- Passes the motor's torque to the input of the hollow reducer that swings a robot's turret on its base.
- Datum: the front face of the reducer's input. From it rises a 72 mm spigot, 7 mm long; round it are six M5 threads on an 84 mm circle, 13 mm deep.
- Motor pinion: 38 teeth, module 1.5, 20°, its axis 120 mm away, its teeth from −2 to +16 mm.
- The wires' tube and the input's 64 mm bore stay open through the middle.
- Room in the turret: 199 mm across, up to +22 mm.
- Torque 27 N m rated and 67 N m peak, both ways, at up to 1,210 rpm in grease.
- Total play at the teeth below 0.2 mm.
- Yearly need: 1,500.

The distance and the pinion settle the teeth: 2 × 120 / 1.5 − 38 = 122. The tip circle is 186 mm, which leaves 6.5 mm to the room's wall.

The gear is 14 mm wide, and the pinion overlaps it by 2 mm on each side. At peak the tooth force is 67 / 0.0915 = 730 N, which bends the root with about 730 / (14 × 1.5 × 0.45) = 77 MPa. Wear in a drive that keeps reversing matters more, so the steel is 42CrMo4 with induction-hardened teeth.

The blank is sawn from hollow bar, turned, drilled and hobbed. The 72 mm bore is ground after hardening, because it centres the gear on the spigot. Six 5.5 mm holes take M5 screws, whose heads end at 19 of the 22 mm. The teeth are thinned by 0.08 mm; with a pinion cut the same way, the play is 0.16 mm.

The part in CadQuery (millimetres):

```python
"""S centre gear. z counts from the underside of the robot's base; the datum, the front face of the reducer's input, is at z = 183."""

import math
import cadquery as cq

LEAD_IN = 0.5
CLEARANCE = {3: 3.4, 4: 4.5, 5: 5.5, 6: 6.6, 8: 9, 10: 11, 12: 13.5, 16: 18}


def polar(radius, angle):
    return radius * math.cos(math.radians(angle)), radius * math.sin(math.radians(angle))


def bolt_circle(d, count, first=0):
    return [polar(d / 2, first + 360 * k / count) for k in range(count)]


S_MODULE = 1.5
S_GEAR_TEETH = 122
S_GEAR_FACES, S_GEAR_BORE, S_GEAR_SPOTS = (183, 197), 72, bolt_circle(84, 6)
BACKLASH = 0.08


def flank(module, teeth, backlash):
    """Radius and half angle of an involute tooth of 20 degrees, from root to tip."""
    pitch = module * teeth / 2
    base, root, tip = pitch * math.cos(math.radians(20)), pitch - 1.25 * module, pitch + module

    def involute(radius):
        angle = math.acos(min(base / radius, 1))
        return math.tan(angle) - angle

    half = (math.pi * module / 2 - backlash) / (2 * pitch) + involute(pitch)
    return [(r, math.degrees(half - involute(r))) for r in (root + (tip - root) * k / 2 for k in range(3))]


def cut_teeth(module, teeth, start, end):
    side = flank(module, teeth, BACKLASH)
    root, root_angle = side[0]
    profile = cq.Workplane("XY", origin=(0, 0, start)).moveTo(*polar(root, -root_angle))
    for k in range(teeth):
        middle = 360 * k / teeth
        rise, fall = ([polar(r, middle + sign * a) for r, a in side] for sign in (-1, 1))
        following = polar(root, middle + 360 / teeth - root_angle)
        profile = (
            profile.threePointArc(rise[1], rise[2])
            .lineTo(*fall[2])
            .threePointArc(fall[1], fall[0])
            .lineTo(*following)
        )
    return profile.close().extrude(end - start)


gear = (
    cut_teeth(S_MODULE, S_GEAR_TEETH, *S_GEAR_FACES)
    .faces(">Z")
    .workplane(origin=(0, 0, S_GEAR_FACES[1]))
    .hole(S_GEAR_BORE)
    .pushPoints(S_GEAR_SPOTS)
    .hole(CLEARANCE[5])
    .edges(cq.selectors.NearestToPointSelector((0, 0, S_GEAR_FACES[0])))
    .chamfer(LEAD_IN)
)

result = gear
```
